A 3.5 inch touchscreen sits flush in a window in a printer's outer band, and we need the frame that finishes it. Datum: the screen's middle. The glass is 77 x 61 mm and the window 77.6 x 61.6 mm; the part of the display that must stay visible and touchable is 70 x 53 mm. Four M3 button-head screws, 10 mm long, on a 79 x 71 mm rectangle, pass through your part, the 3 mm band and the screen's 1.6 mm board into nuts of 2.4 mm. The band is flat here and 100 mm wide, from 50.5 mm on one side to 49.5 mm on the other. Above the screen, the half on the 49.5 mm side ends 45 mm from the middle, with an R8 corner. Fingers press and slide on it all day, and the machine gets knocked in transport. Make 600 a year.

The frame has to hide the gap round the glass, keep the glass from coming out, and leave the picture free. Its opening is therefore 71 x 54 mm with R0.5 corners, which overlaps the glass by 3 mm at the sides and 3.5 mm above and below. An opening of just 70 x 53 mm would leave the picture no margin: R1 corners would cover its corners by 0.4 mm, and the play of the screws in my holes (0.2 mm) and the board's 3.2 mm holes (0.1 mm) could hide a strip of 0.3 mm. The 0.5 mm that I leave all round takes up that play.

Outside it measures 99 x 90 mm, so it stays on the 100 mm band and ends level with the band's edge 45 mm above the middle; only at the band's R8 corner does my R7 stand out, by 0.4 mm. That puts the screws about 10 mm from the edges, clear of their 5.7 mm heads. Corners of R7 leave nothing sharp to catch a hand.

I cut it by laser from 2 mm 5052 aluminium, tumble it to take off the burr, and paint it dark. With 2 mm here, the screw passes 2 + 3 + 1.6 = 6.6 mm and has 3.4 mm left for the nut. The holes are plain 3.4 mm clearance holes.

The part in build123d (millimetres):

```python
"""Bezel."""

from functools import cache
from build123d import *

CLEAR = {2: 2.4, 2.5: 2.9, 3: 3.4, 4: 4.5, 5: 5.5}  # clearance holes
SIDES = (1, -1)
BEZEL = (99, 90)
SCREEN_VIEW = (71, 54)  # the opening: the picture's 70 x 53, and 0.5 all round for the screws' play
SCREEN_HOLES = (79, 71)


def grid(a, b, x=0, y=0):
    return [(x + i * a / 2, y + j * b / 2) for i in SIDES for j in SIDES]


def holes(points, d):
    with Locations(*points):
        Circle(d / 2, mode=Mode.SUBTRACT)


@cache
def make_bezel():
    with BuildPart() as part:
        with BuildSketch():
            RectangleRounded(*BEZEL, 7)
            RectangleRounded(*SCREEN_VIEW, 0.5, mode=Mode.SUBTRACT)
            holes(grid(*SCREEN_HOLES), CLEAR[3])
        extrude(amount=2)
    return part.part


result = make_bezel()
```
